Background: a toy's gear train uses one double gear in two successive places on each side, and both places must take the same part.

Requirements, with axial places measured from the gear's inner end:
- Fixed steel axle, 1.5 mm. Stops stand 0.2 mm before the inner end and 4.9 mm beyond it.
- All teeth: module 0.4, 20°, shift +0.4 on pinions and -0.4 on wheels.
- First place: driven by an 8-tooth pinion at 8.8 mm centres, from 3.1 to 5.4 mm. It drives the second gear at 9.0 mm centres, within 0 to 1.5 mm.
- Second place: driven by the first gear, from 3.2 to 6.4 mm. It drives a 46-tooth wheel at 11.0 mm centres, from 0.1 to 2.9 mm.
- Speeds 3,560 and 890 rpm. Worst torque 10.8 mN m, at stall in the second place.
- Greased once, indoors. 800,000 a year.

The centres settle both tooth counts. At 8.8 mm the wheel has 44 - 8 = 36 teeth, and at 11 mm the pinion has 55 - 46 = 9. Together they also give the 9.0 mm between the two places.

The pinion is 3.2 mm wide, to cover the 46-tooth wheel. The wheel above it is 1.5 mm wide, since it carries a quarter of the pinion's tooth force. The total of 4.7 mm leaves 0.4 mm between the stops.

Acetal runs on a greased steel axle without a bush. The bore is 1.58 mm, which leaves 0.57 mm under the pinion's teeth. At stall the pinion tooth sees 10.8 / 1.8 = 6 N. At its tip, 0.92 mm above a root 0.59 mm thick and 2.8 mm wide, that gives about 34 MPa, which acetal bears for a short stall.

It is moulded in one piece, with three gates on the wheel's face, clear of the teeth.

CAD program (CadQuery, mm):

```python
"""Compound gear."""

import math
import cadquery as cq

PIN_PLAY = 0.08
MODULE = 0.4
PINION_TOOTH = (0.4, 1.2, 1.1, 0.02)
WHEEL_TOOTH = (-0.4, 0.7, 1.55, 0.09)
WHEEL_TEETH = 36
PINION_TEETH = 9
AXLE_D = 1.5
AXLE_BORE = AXLE_D + PIN_PLAY
PINION_W, WHEEL_W = 3.2, 1.5


def bore(d, end, lead):
    """A hole with a lead-in at its mouth."""
    profile = [(0, 0), (d / 2 + lead, 0), (d / 2, lead), (d / 2, end), (0, end)]
    return cq.Workplane("XZ").polyline(profile).close().revolve(360, (0, 0, 0), (0, 1, 0))


def teeth(count, tooth, z):
    """A 20 degree involute gear with a tooth on +X; below the base circle the flanks are radial."""
    shift, addendum, dedendum, backlash = tooth
    pitch, angle = MODULE * count / 2, math.radians(20)
    base, root, tip = pitch * math.cos(angle), pitch - MODULE * dedendum, pitch + MODULE * addendum
    involute = lambda a: math.tan(a) - a
    thick = MODULE * (math.pi / 2 + 2 * shift * math.tan(angle)) - backlash
    half = lambda r: thick / (2 * pitch) + involute(angle) - involute(math.acos(min(base / r, 1)))
    radii = (root, base, (base + tip) / 2, tip)
    outline = cq.Workplane("XY", origin=(0, 0, z))
    for k in range(count):
        middle = 2 * math.pi * k / count
        rising, falling = (
            [(r * math.cos(middle + way * half(r)), r * math.sin(middle + way * half(r))) for r in radii]
            for way in (-1, 1)
        )
        outline = outline.lineTo(*rising[0]) if k else outline.moveTo(*rising[0])
        outline = (
            outline.lineTo(*rising[1])
            .threePointArc(rising[2], rising[3])
            .lineTo(*falling[3])
            .threePointArc(falling[2], falling[1])
            .lineTo(*falling[0])
        )
    return outline.close()


def make_compound_gear():
    pinion = teeth(PINION_TEETH, PINION_TOOTH, 0).extrude(PINION_W)
    wheel = teeth(WHEEL_TEETH, WHEEL_TOOTH, PINION_W).extrude(WHEEL_W)
    return pinion.union(wheel).cut(bore(AXLE_BORE, PINION_W + WHEEL_W, lead=0.1))


result = make_compound_gear()
```
